An elevon on a drone's wing is closed by two skins that meet in its chord plane at nose and trailing edge; this is one of them. From the hinge line and the root end, the elevon is 774 mm long, reaches 174 mm aft, has a round nose of 21 mm radius and is symmetric about its chord. It turns ±25 degrees. At 20 mm from the root a pushrod, 3 mm wide and 6 mm high, enters the nose with its middle 12 mm above the hinge line. At 478 mm a fixed hinge arm, 3 mm wide and 18 mm high, enters on the chord plane, and warming shifts the elevon along the hinge line, sideways past the arm, by about a millimetre. Foam liners and ribs inside carry the air load. The same skin must serve as the port upper and the starboard lower one, so 80 are needed a year, for use in the sun.

Since liners and ribs carry the load, a formed ASA skin of 0.4 mm is enough. Splitting the elevon in its chord plane gives each half an open shape that leaves the mould. The symmetric section lets the port upper skin, turned over, become the starboard lower one, which saves a mould.

Two notches are trimmed into the nose, 6 mm wide for the pushrod and 9 mm for the hinge arm, which leaves 3 mm on each side for warming. Both end 6 mm ahead of the hinge line, 73 degrees round the nose from the chord plane. The top of the pushrod stands at most 15 mm high, or 46 degrees round the nose, and full travel adds 25. That makes at most 71 degrees, so the rod clears.

The model, in CadQuery:

```python
"""Inner elevon skin A, drawn in its place as the port upper one.

x runs outboard from the aircraft's centre plane, y aft from the wing's leading edge, and z up from the chord plane.
The elevon's root end lies at x = 102, and its hinge line at y = 364.
"""

import math
import cadquery as cq

CHORD = 538
THICKNESS, CAMBER, CAMBER_END = 0.12, 0.3, 0.66  # share of the chord; slope of the camber line at the nose; share of the chord where the camber ends
SKIN = 0.4
RIM = 0.08
HINGE_RIB = 580  # x of the fixed arm at the elevon's middle hinge
SHROUD = 7
ROD_WAY = 6
ARM_WAY = 9
FIRST, LAST, HINGE_Y = 102, 876, 364
HORN_X = 20  # of the pushrod, from the elevon's root


def sin(degrees):
    return math.sin(math.radians(degrees))


def cos(degrees):
    return math.cos(math.radians(degrees))


def steps(a, b, count):
    return [a + (b - a) * k / count for k in range(count + 1)]


def foil(s):
    """A point of the wing section's upper face at s squared of the chord: camber in front, a symmetric wedge behind."""
    u = s * s
    camber = CAMBER * u * max(0, 1 - u / CAMBER_END) ** 2
    half = 5 * THICKNESS * (0.2969 * s - 0.126 * u - 0.3516 * u**2 + 0.2843 * u**3 - 0.1036 * u**4)
    return CHORD * u, CHORD * (camber + half) + (SKIN + RIM) * u


def under_face(s, depth):
    """The point (y, z) that lies depth under the upper face, at s squared of the chord."""
    (y, z), (ya, za), (yb, zb) = (foil(s + e) for e in (0, -1e-5, 1e-5))
    run = math.hypot(yb - ya, zb - za)
    return y + depth * (zb - za) / run, z - depth * (yb - ya) / run


def chord_root(y):
    return math.sqrt(y / CHORD)


def contour(depth, y0, y1, count):
    """Points of the upper face between y0 and y1, depth under it."""
    return [under_face(s, depth) for s in steps(chord_root(y0), chord_root(y1), count)]


def height(y):
    return foil(chord_root(y))[1]


def elevon_runs(depth):
    """The round nose and the flank of the elevon's upper half."""
    slope = math.degrees(math.atan((height(HINGE_Y - 1) - height(HINGE_Y + 1)) / 2))
    radius = height(HINGE_Y) * cos(slope)
    flank = contour(depth, HINGE_Y + radius * sin(slope), CHORD - depth, 8)
    nose = [
        (HINGE_Y - (radius - depth) * cos(a), max((radius - depth) * sin(a), RIM))
        for a in steps(0, 90 + slope, 8)
    ]
    return nose[:-1] + flank[:1], flank


def nose_notch(x, width):
    """An upright prism with round corners."""
    y0, y1 = HINGE_Y - 40, HINGE_Y + 1 - SHROUD
    return (
        cq.Workplane("XY")
        .box(width, y1 - y0, 160)
        .edges("|Z")
        .fillet(2.2)
        .translate((x, (y0 + y1) / 2, 0))
    )


nose, flank = elevon_runs(0)
inner_nose, inner_flank = elevon_runs(SKIN)

skin = (
    cq.Workplane("YZ", origin=(FIRST, 0, 0))
    .spline(nose, parameters=range(len(nose)))
    .spline(flank, parameters=range(len(flank)))
    .lineTo(*inner_flank[-1])
    .spline(inner_flank[::-1], parameters=range(len(inner_flank)))
    .spline(inner_nose[::-1], parameters=range(len(inner_nose)))
    .close()
    .extrude(LAST - FIRST)
)

# ways into the nose, for the rod and for the arm of the middle hinge
result = skin.cut(nose_notch(FIRST + HORN_X, ROD_WAY)).cut(nose_notch(HINGE_RIB, ARM_WAY))
```
